- Provides the walking surface of a loose-laid floor panel in a data centre.
- Measure from the centre of the walking face, z up.
- It is glued to a flat board whose top lies at z = −2.1 and is 596.8 mm square.
- Conductive edge strips surround it, flush with the walking face. Their inner faces are 298.6 mm from the centre at z = 0 and draw in by 3° going down. Glue lines are 0.1 mm, and every glue is conductive.
- It must pass static charge to those strips all round.
- Loads: 3,560 N on a 25 mm square, plus shoes and castors.
- A lifter with two 120 mm suction cups raises the whole panel, 174 N, by this face.
- Indoors, dry, 5 to 40 °C.
- Quantity: 300,000 a year.

Charge, wear and suction all meet on this face, so I choose calendered PVC of a static-dissipative flooring grade, smooth and without holes. Two 120 mm cups cover about 22,600 mm², so lifting 174 N needs only 7.7 kPa of suction.

The sheet is 2 mm thick, which fills the height left above the glue line. Its whole edge faces the conductive strips, so the charge path doesn't depend on a few contact points. The rated load presses on it with 3,560 / 625 = 5.7 MPa, which the board behind it backs up.

It is die-cut oversize, glued down and then milled together with the board at 3°. The finished sheet is 597.0 mm square on top and 596.8 mm underneath, in line with the board's sides.

The model, in OpenSCAD:

```openscad
// Covering. The walking face; its edges lie in the planes of the core's sides, behind the trims. Here z = 0 is its underside, and the walking face is at z = 2.

$fn = 96;

GRID = 600;           // pedestal centres
HEIGHT = 30;
JOINT = 0.2;          // play between the trims of neighbours
SLOPE = 3;            // the sides draw in toward the foot, so that the panel tilts out and leads itself back in
GLUE = 0.1;           // each bond line
COVER_T = 2;          // thickness
SHEET_T = 0.8;        // steel glued under the board, takes the tension under a load
TRIM_T = 1.5;         // thickness
LAND_STOCK = 0.2;     // milled off the top of each glued-on trim: the upright land that meets a neighbour
SIDE = GRID - JOINT;                                 // over the lands
DRAW_IN = tan(SLOPE);
CORE_Z = SHEET_T + GLUE;
TRIM_H = HEIGHT - CORE_Z;                            // flush with the core's underside and the walking face
LEAN = TRIM_H * DRAW_IN;
FOOT_SIDE = SIDE + 2 * LAND_STOCK - 2 * LEAN;        // over the trims' feet
CORE_SIDE = FOOT_SIDE - 2 * (TRIM_T + GLUE);         // at its underside
COVER_SIDE = CORE_SIDE + 2 * LEAN;                   // at the walking face

// drawn at the walking face and extruded downward
translate([0, 0, COVER_T])
    mirror([0, 0, 1])
        linear_extrude(height = COVER_T, scale = 1 - 2 * COVER_T * DRAW_IN / COVER_SIDE)
            square(COVER_SIDE, center = true);
```
